The motor that drives the main brush of a robot vacuum cleaner needs a pinion on its shaft. Heights are from the motor's mounting face. The shaft is Ø2.3, knurled, and ends at 6.6 mm; the motor's collar reaches 2.0 mm. The gear to be driven is nylon, with 44 teeth of module 0.5 and 20 degrees, 14 mm away, from 2.5 to 6.0 mm. The stage must reduce 3.67:1. A cover plate lies at 14 mm. The motor runs at about 8,100 rpm and gives up to 0.018 N m when the brush jams. The drive is greased, and closed against dust. The pinion is pushed on once and must end at the right height without a gauge. 50,000 a year.

A reduction of 3.67 from 44 teeth means 12 teeth. Unshifted they would be undercut, so I move them out by 0.3 module. The material is acetal, which runs well against the nylon gear and holds its size in a small moulding.

At a jam the teeth carry 0.018/0.003 = 6 N. Over the 3.5 mm that mesh, with a form factor of 0.3, this is about 11 MPa, well within acetal's strength. The pinion's teeth are 4.4 mm long, so they cover the other gear at both ends.

The bore is 2.24 mm for the 2.3 mm shaft, and the knurl bites into it. About 1.4 mm of wall is left under the tooth roots. A cap of Ø4 x 0.8 mm closes the far end. The pinion is pressed on until the cap meets the shaft's end, which leaves 0.2 mm to the motor's collar. A small lead-in starts it straight, and the gate sits on the cap.

The model, in build123d:

```python
"""Roller pinion. z = 0 is its end next to the motor, 2.2 mm above the motor's mounting face; z points away from the motor."""

import math
from build123d import *

DRAFT = 1
WHEEL_STAGES = [(0.5, 12, 44), (0.6, 12, 48), (0.6, 14, 60)]  # module, teeth of the pinion, teeth of its gear; only the first is used here, 3.67 : 1
SHIFT = 0.3
BACKLASH = 0.05
PINION_W = 4.4
PINION_CAP = 0.8


def polar(r, angle, about=(0, 0)):
    return about[0] + r * math.cos(math.radians(angle)), about[1] + r * math.sin(math.radians(angle))


def circles(d, *places):
    with BuildSketch() as sketch:
        with Locations(*places or [(0, 0)]):
            Circle(d / 2)
    return sketch.sketch


def outline(points, r=0):
    if sum(a[0] * b[1] - a[1] * b[0] for a, b in zip(points, [*points[1:], points[0]])) < 0:
        points = points[::-1]
    with BuildSketch() as sketch:
        Polygon(*points, align=None)
        if r:
            fillet(sketch.vertices(), r)
    return sketch.sketch


def profile(*path):
    """A closed outline through points; a pair of points is an arc through the first to the second."""
    edges, here = [], path[0]
    for step in (*path[1:], path[0]):
        if isinstance(step[0], tuple):
            edges.append(Edge.make_three_point_arc(here, *step))
            here = step[1]
        elif math.dist(here, step) > 1e-6:
            edges.append(Edge.make_line(here, step))
            here = step
    face = Face(Wire(edges))
    return Sketch([face if face.normal_at().Z > 0 else -face])


def prism(sketch, start, end, draft=DRAFT, on=Plane.XY):
    """The sketch at start, extruded to end; it narrows on the way by its draft."""
    way, solids = Vector(0, 0, math.copysign(1, end - start)), []
    for face in sketch.faces():
        solid = Solid.extrude(face.moved(Pos(0, 0, start)), (0, 0, end - start))
        if draft and abs(end - start) > 3.001:
            solid = solid.draft([f for f in solid.faces() if abs(f.normal_at().Z) < 0.5], Plane((0, 0, start), z_dir=way), draft)
        solids.append(solid.moved(on.location))
    return Part(solids)


def revolved(sketch, at=(0, 0)):
    """A section in (r, z), revolved about the upright through at; its seam lies at the rear."""
    return Part([Solid.revolve(Plane.XZ.rotated((0, 0, -90)) * face, 360, Axis.Z).moved(Pos(*at)) for face in sketch.faces()])


def boss(sketch, start, end, draft=DRAFT, on=Plane.XY):
    add(prism(sketch, start, end, draft, on))


def pocket(sketch, start, end, draft=DRAFT, on=Plane.XY):
    add(prism(sketch, start, end, draft, on), mode=Mode.SUBTRACT)


def through(sketch, start, end, on=Plane.XY):
    pocket(sketch, start, end, 0, on)


def lead_in(d, mouth, way, at=(0, 0), size=0.4):
    add(revolved(outline([(0, mouth), (d / 2 + size, mouth), (d / 2, mouth + way * size), (0, mouth + way * size)]), at), mode=Mode.SUBTRACT)


def gear_outline(module, teeth):
    """Involute teeth of 20 degrees, one of them on +x. Pinions are shifted out and wheels in."""
    shift = SHIFT if teeth < 17 else -SHIFT
    pressure, pitch = math.radians(20), module * teeth / 2
    base, root, tip = pitch * math.cos(pressure), pitch - (1.25 - shift) * module, pitch + (0.95 + shift) * module
    involute = lambda a: math.tan(a) - a
    at_base = (module * (math.pi / 2 + 2 * shift * math.tan(pressure)) - BACKLASH) / (2 * pitch) + involute(pressure)
    half = lambda r: math.degrees(at_base - involute(math.acos(min(base / r, 1))))
    low = max(base, root)
    mid, path = (low + tip) / 2, []
    for k in range(teeth):
        flank = lambda r, side: polar(r, 360 * k / teeth + side * half(r))
        path += [flank(root, -1), flank(low, -1), (flank(mid, -1), flank(tip, -1)), flank(tip, 1), (flank(mid, 1), flank(low, 1)), flank(root, 1)]
    return profile(*path)


def toothed(module, teeth, start, end):
    boss(gear_outline(module, teeth), start, end, 0)


shaft = 2.3

with BuildPart() as pinion:
    toothed(*WHEEL_STAGES[0][:2], 0, PINION_W)
    boss(circles(4), PINION_W, PINION_W + PINION_CAP)
    through(circles(shaft - 0.06), 0, PINION_W)  # for the shaft's knurl
    lead_in(shaft - 0.06, 0, 1, size=0.3)

result = pinion.part
```
